Three lids close the hatch in a carrier's 3 mm steel deck and also form its load floor. Design the long bar of the raised frame that they seal and screw down on. From the middle of the hatch, the frame's end bars have their centre lines 855 mm fore and aft, and they are 40 mm wide and 25 mm high. The lids' middles lie at 0 and 580 mm either way; each is held along this bar by four M6 screws, 75 and 225 mm either side of its middle. The gasket reaches 15 mm inside the screw line and 13 mm outside it. Up to 1.7 kN of cargo weight rests on the bar, and rain must not get past the screws. The yearly need is 120.

A hollow section gives a flat seat and a stiff edge to the deck without folding, so the bar is sawn from 40 x 25 x 3 mm S235 tube and welded down.

- **Width:** the gasket needs 28 mm. Between its 4 mm corner radii the tube offers 32 mm of flat.
- **Height:** M6 rivet nuts with closed ends keep water out of the tube. They reach 18 mm below the top face, and the lower wall begins at 22 mm.
- **Holes:** twelve of 9 mm, in the top wall only, on the lids' screw pattern.
- **Ends:** mitred at 45 degrees, 1,710 mm apart on the centre line, so the top face runs round the corner without a step under the gasket.

CAD program (build123d, mm):

```python
"""Coaming side."""

from math import cos, hypot, radians, tan
from build123d import *

SIDES = (-1, 1)
CLEAR = {3: 3.4, 5: 5.5, 6: 6.6, 8: 9, 10: 11, 12: 13}
RIVET_NUT = {5: (7, 10, 1), 6: (9, 13, 2)}  # hole, flange, and the flange's thickness with its seal
PLATE = 4
SHEET = 3
TUB_Y = 400
WALL_Y = TUB_Y - PLATE
BELLY_Z = 270
DECK_Z = 727
EAVE_Z = DECK_Z - SHEET
FRAME = 40
FRAME_Z = BELLY_Z + PLATE + FRAME
HATCH_X = 20
HATCH_Y = 310
LID_PITCH = 580
LID_SPAN = 550
COAMING_W, COAMING_H, CROSSBAR_W = 40, 25, 60
HATCH_HALF = LID_PITCH + LID_SPAN / 2
LID_XS = [HATCH_X + k * LID_PITCH for k in (1, 0, -1)]
LEDGE_Y = 277
LID_ALONG, LID_ACROSS = (-225, -75, 75, 225), (-255, -85, 85, 255)
TUBE = 25
BASKET_HALF = 950
BASKET_H = 280
GATE_X = BASKET_HALF - TUBE / 2
BAY_H = BASKET_H - 2 * TUBE
GATE_BAY = 410
GATE_Y = GATE_BAY + TUBE
ARCH_X, ARCH_HALF, ARCH_Y, ARCH_Z, ARCH_CORNER, KNEE_Z, SPLAY = -550, 175, 376 - TUBE / 2, 1557, 97, 995, 25
ARCH_FOOT_T = 6
BEAM_Z, LEG_Z = ARCH_Z - TUBE / 2, DECK_Z + ARCH_FOOT_T
SHOULDER_Z = BEAM_Z - ARCH_CORNER
RUNG_Z, RUNG_H, LOW_RUNG_Z, RUNG_L, RUNG_HOLES = 1332, 35, 1155, 2 * ARCH_HALF - TUBE, (-92, -59, 0, 54)
ROOF_T = 2
ROOF_Z = ARCH_Z + ROOF_T
SHELF_TUBE, SHELF_Z, SHELF_HALF, SHELF_YS = 20, 1625, 140, (-366, -110)
SHELF_W = SHELF_YS[1] - SHELF_YS[0] + SHELF_TUBE
SHELF_HOLES = (-80, 0, 80)
HEAD_AT = (-545, -ARCH_Y - TUBE / 2 - 25, LOW_RUNG_Z + 6)
HEAD_HOLES = (-20, 20)


def circles(d, spots, plane=Plane.XY):
    with BuildSketch(plane) as sketch:
        with Locations(*spots):
            Circle(d / 2)
    return sketch.sketch


def stock(length, w, h=None, wall=2, start=(0, 0), end=(0, 0), nuts=(), seats=(), bolts=()):
    """A length of hollow section along x. start, end: mitre and bevel; nuts: (x, y, thread) of the rivet nuts in its top wall;
    seats: where an M5 screw passes the top wall and bears on the bottom one; bolts: where one passes both."""
    return dict(length=length, w=w, h=h or w, wall=wall, r=wall + 1, start=start, end=end, nuts=nuts, seats=seats, bolts=bolts)


ACCESS_D = 10
MITRED, HALF_MITRED = dict(start=(-45, 0), end=(45, 0)), dict(start=(-22.5, 0), end=(22.5, 0))
SAWN = {
    "Cross tube": stock(2 * WALL_Y, FRAME),
    "Rib": stock(EAVE_Z - FRAME_Z, FRAME),
    "Coaming side": stock(2 * HATCH_HALF, COAMING_W, COAMING_H, 3, **MITRED, nuts=[(x - HATCH_X + a, 0, 6) for x in LID_XS for a in LID_ALONG]),
    "Coaming end": stock(2 * HATCH_Y, COAMING_W, COAMING_H, 3, **MITRED, nuts=[(a, 0, 6) for a in LID_ACROSS]),
    "Crossbar": stock(2 * HATCH_Y - COAMING_W - 1, CROSSBAR_W, COAMING_H, 3, nuts=[(a, s * (LID_PITCH - LID_SPAN) / 2, 6) for a in LID_ACROSS for s in SIDES], seats=[s * LEDGE_Y for s in SIDES]),
    "Side rail": stock(2 * GATE_X, TUBE, **MITRED),
    "Gate rail": stock(2 * GATE_Y, TUBE, **MITRED),
    "End post": stock(BASKET_H - TUBE, TUBE, **MITRED),
    "Middle post": stock(BAY_H, TUBE),
    "Arch beam": stock(2 * (ARCH_Y - ARCH_CORNER), TUBE, **HALF_MITRED),
    "Arch corner": stock(hypot(ARCH_CORNER, ARCH_CORNER), TUBE, **HALF_MITRED),
    "Arch upright A": stock(SHOULDER_Z - KNEE_Z, TUBE, start=(0, SPLAY / 2), end=(22.5, 0)),
    "Arch upright B": stock(SHOULDER_Z - KNEE_Z, TUBE, start=(0, -SPLAY / 2), end=(22.5, 0)),
    "Arch leg": stock((KNEE_Z - LEG_Z) / cos(radians(SPLAY)), TUBE, start=(-SPLAY, 0), end=(-SPLAY / 2, 0)),
    "Rung": stock(RUNG_L, RUNG_H, TUBE),
    "Shelf rung": stock(RUNG_L, RUNG_H, TUBE, nuts=[(x, 0, 5) for x in RUNG_HOLES]),
    "Radio rung": stock(RUNG_L, TUBE, seats=[HEAD_AT[0] - ARCH_X + x for x in HEAD_HOLES]),
    "Shelf post": stock(SHELF_Z - SHELF_TUBE - RUNG_Z - RUNG_H / 2, SHELF_TUBE),
    "Shelf stub": stock(SHELF_Z - SHELF_TUBE - ROOF_Z, SHELF_TUBE),
    "Shelf arm": stock(SHELF_W, SHELF_TUBE, bolts=SHELF_HOLES),
    "Shelf tie": stock(2 * SHELF_HALF - SHELF_TUBE, SHELF_TUBE),
}


def sawn(length, w, h, wall, r, start, end, nuts, seats, bolts):
    with BuildPart() as part:
        with BuildSketch(Plane.YZ):
            RectangleRounded(w, h, r)
            RectangleRounded(w - 2 * wall, h - 2 * wall, r - wall, mode=Mode.SUBTRACT)
        extrude(amount=length / 2 + w, both=True)
        for way, (mitre, bevel) in ((-1, start), (1, end)):
            split(bisect_by=Plane((way * length / 2, 0, 0), z_dir=Vector(1, -tan(radians(mitre)), -tan(radians(bevel))) * -way))
        for x, y, d in nuts:
            extrude(circles(RIVET_NUT[d][0], [(x, y)]), h, mode=Mode.SUBTRACT)
        for x in seats:
            extrude(circles(ACCESS_D, [(x, 0)]), h, mode=Mode.SUBTRACT)
            extrude(circles(CLEAR[5], [(x, 0)]), -h, mode=Mode.SUBTRACT)
        for x in bolts:
            extrude(circles(CLEAR[5], [(x, 0)]), h, both=True, mode=Mode.SUBTRACT)
    return part.part


result = sawn(**SAWN['Coaming side'])
```
